The upper deck of this micro quadcopter carries a 60 g battery, held by a strap round pack and deck. In a sharp pull-out the pack presses down with 3 N.

From the craft's centre, x toward the tail, M2 posts come up at (−43.3, ±9.5), (−22.7, ±9) and (40.9, ±8). Two upright camera sides, 1.5 mm thick, stand beneath at y = ±9. Each has a tab 4.2 mm wide and 1.5 mm long, centred on x = −35.6, and the deck has to hold them upright. The camera between them pivots at x = −34.3, 8.5 mm below the deck, and tilts up to look past it.

Propeller discs of 63.5 mm turn about (±35, ±45.6), and the deck should stay clear of them in plan. We build 500 a year, want this part under 4 g, and can't cut carbon or glass fibre.

Between the middle and rear posts the deck spans 63.6 mm. With 3 N at mid-span that is 48 N·mm. In 1.5 mm phenolic laminate, with about 14 mm of solid width left between the windows, the stress is 9 MPa. The thin sheet is therefore enough, and the routed plate weighs about 3.3 g.

The windows save weight, and the large pair either side of the middle lets the strap pass through and under the central rib. At the nose a notch, open to the front, gives the camera its view when it tilts up.

Slots of 5.7 × 1.75 mm take the camera sides' tabs, with room for scatter in the sheet. Once the six post screws are in, the sides can't lift out.

The discs come to 13.9 mm from the middle line. Level with the motors the edge stays at 11.8 mm or less, which leaves 2.1 mm.

CAD program (CadQuery, mm):

```python
"""Top plate."""

import math

import cadquery as cq

PLATE_T = 1.5
CORNER_R = 0.8  # least inside radius that the 1.5 router cutter leaves
SCREW_HOLE_D = 2.1
FRONT_POST, MIDDLE_POST, REAR_POST = (-43.3, 9.5), (-22.7, 9), (40.9, 8)
POSTS = [(x, side * y) for x, y in (FRONT_POST, MIDDLE_POST, REAR_POST) for side in (-1, 1)]
TOP_HALF = [(-36.6, 0, 0), (-36.6, 4.8, 5), (-46.4, 7.1, 2.8), (-46.4, 13, 2.8), (-39, 11.8, 10), (-19, 11.8, 25), (-9.7, 14.3, 8), (1.5, 12.4, 22),
            (13.4, 16.2, 5), (22.5, 11, 12), (43.5, 11, 1.6), (44.4, 4.6, 1.8), (38.3, 0, 2)]
SHIELD_WINDOW_HALF = [(-32.1, 0, 0), (-32.1, 3.4, 1), (-28.5, 5.3, 1), (-19.8, 0, 1.5)]
FRONT_WINDOW = [(-15.8, 2.9, 1.2), (-12.1, 8.6, CORNER_R), (-2.3, 2.9, CORNER_R)]
STRAP_WINDOW = [(-4.3, 8.2, 1), (4.5, 8.9, 25), (12.1, 11.1, 2), (17, 7.4, 1.8), (10.8, 2.8, 3), (1.8, 2.8, 2)]
DIAMOND_WINDOW_HALF = [(13.1, 0, 1.3), (18, 3.5, 1.5), (29, 0, 1)]
REAR_WINDOW = [(23.6, 6.7, 1), (35.9, 6.7, 1.4), (35.9, 4, 1.5), (31.3, 1.6, 3)]
CHEEK_Y = 9  # middle of each camera plate
TAB_X = -35.6
TAB_SLOT_L, TAB_SLOT_W = 5.7, PLATE_T + 0.25  # room for the sheet's scatter


def outline(corners):
    """A closed wire of straight lines with a radius at each corner."""
    points = [cq.Vector(x, y, 0) for x, y, _ in corners]
    arcs = []  # start and end of the arc at each corner
    for i, (_, _, r) in enumerate(corners):
        point = points[i]
        back = (points[i - 1] - point).normalized()
        ahead = (points[(i + 1) % len(points)] - point).normalized()
        setback = r / math.tan(back.getAngle(ahead) / 2)
        arcs.append((point + back * setback, point + ahead * setback))

    first_end = arcs[0][1]
    wire = cq.Workplane("XY").moveTo(first_end.x, first_end.y)
    for start, end in arcs[1:] + arcs[:1]:
        wire = wire.lineTo(start.x, start.y).tangentArcPoint((end.x, end.y), relative=False)
    return wire.close()


def flipped(corners):
    """The same corners on the other side of the middle line."""
    return [(x, -y, r) for x, y, r in reversed(corners)]


def whole(half):
    """A symmetric outline from its half; a point on the middle line with no radius is no corner."""
    corners = [c for c in half if c[1] or c[2]]
    return corners + flipped([c for c in corners if c[1]])


BATTERY_WINDOWS = [whole(DIAMOND_WINDOW_HALF)] + [side for w in (FRONT_WINDOW, STRAP_WINDOW, REAR_WINDOW) for side in (w, flipped(w))]


plate = outline(whole(TOP_HALF)).extrude(PLATE_T)
for window in [whole(SHIELD_WINDOW_HALF), *BATTERY_WINDOWS]:
    plate = plate.cut(outline(window).extrude(PLATE_T))

# Holes for the post screws, and slots for the tabs of the camera sides.
screw_holes = cq.Workplane("XY").pushPoints(POSTS).circle(SCREW_HOLE_D / 2).extrude(PLATE_T)
tab_slots = (
    cq.Workplane("XY")
    .pushPoints([(TAB_X, -CHEEK_Y), (TAB_X, CHEEK_Y)])
    .slot2D(TAB_SLOT_L, TAB_SLOT_W)
    .extrude(PLATE_T)
)

result = plate.cut(screw_holes).cut(tab_slots)
```
